Two of these carry the upright shaft on which a prosthetic thumb swings.

- Housing: an aluminium lug 2.5 mm thick with a 6.00 mm reamed bore, one above and one below the thumb.
- Shaft: stainless steel, 4 mm journals 2.9 mm long, with a 5.5 mm shoulder. At the lower lug the shoulder stands 0.6 mm above the lug's face and rests on this piece. At the upper lug it stands 0.2 mm below the lug's lower face, and this piece goes in last, over the journal. Each journal ends in a 0.3 mm chamfer.
- Motion: 90° back and forth at up to 160° a second, some hundreds of times a day.
- Load: up to 160 N radially, from the thumb's tendon and a 20 N knock together; 20 N downward at the lower one.
- It must stay in its lug without other parts, and go in from the lug's upper face.
- Dry surroundings, no regular greasing. 200 a year.

Stainless on aluminium would gall, so the shaft gets a bronze bush. The upper journal bears on the shorter length: of its 2.9 mm, the 0.2 mm below the lug, the 0.1 mm by which the shaft settles and the 0.3 mm chamfers of journal and bore leave 2.0 mm. At 160 N the pressure there is 160 / (4 × 2.0) = 20 MPa, still modest for phosphor bronze at this slow swing.

The outside is 6.04 mm, a 0.04 mm press in the lug, with a 0.3 mm lead so that it starts straight. Pressing closes the bore by about as much. I therefore turn it to 4.1 mm, and it ends near 4.06 mm on the 4 mm journal.

The sleeve is as long as the lug is thick, 2.5 mm. A flange 7.5 mm across and 0.5 mm thick stops it at the right depth. On the lower lug it also carries the shaft's shoulder, with 0.1 mm left of the 0.6 mm. The same piece serves both lugs. Seat, shoulder and bore are cut in one set-up, which keeps them concentric.

The part in build123d (millimetres):

```python
"""Swing bush."""

from build123d import *

LEAD_IN = 0.3                                           # chamfer at the mouth of a bore
LUG_Z = ((5.2, 7.7), (22.8, 25.3))
BUSH_D, BUSH_BORE, BUSH_FLANGE, BUSH_TIGHT = 6, 4.1, (7.5, 0.5), 0.04  # the bore closes by as much when pressed in
BUSH_LENGTH, BUSH_LEAD = LUG_Z[0][1] - LUG_Z[0][0], 0.3
SUB = Mode.SUBTRACT


def outline(*corners):
    """A sketch through corners (u, v); a third number rounds that corner."""
    face = Face(Wire.make_polygon([(c[0], c[1], 0) for c in corners]))
    for u, v, radius in (c for c in corners if len(c) > 2):
        face = face.fillet_2d(radius, [face.vertices().sort_by_distance((u, v, 0))[0]])
    return face


def turned(*corners, mode=Mode.ADD, at=Location()):
    """Revolves a section (radius, z) about z."""
    revolve(at * (Plane.XZ * outline(*corners)), Axis(at.position, Plane(at).z_dir), mode=mode)


def lead_in(at, d, over=0.01):
    """Chamfers the mouth of a bore in the face at `at`; `over` runs it on through a slanted face."""
    turned((0, -d / 2 - LEAD_IN), (d / 2 + LEAD_IN, 0), (d / 2 + LEAD_IN, over), (0, over), mode=SUB, at=at)


with BuildPart() as part:
    r, long = (BUSH_D + BUSH_TIGHT) / 2, BUSH_LENGTH
    turned((BUSH_BORE / 2, -long), (r - BUSH_LEAD, -long), (r, BUSH_LEAD - long), (r, 0), (BUSH_FLANGE[0] / 2, 0), (BUSH_FLANGE[0] / 2, BUSH_FLANGE[1]), (BUSH_BORE / 2, BUSH_FLANGE[1]))
    lead_in(Pos(0, 0, -long) * Rot(180, 0, 0), BUSH_BORE)

result = part.part
```
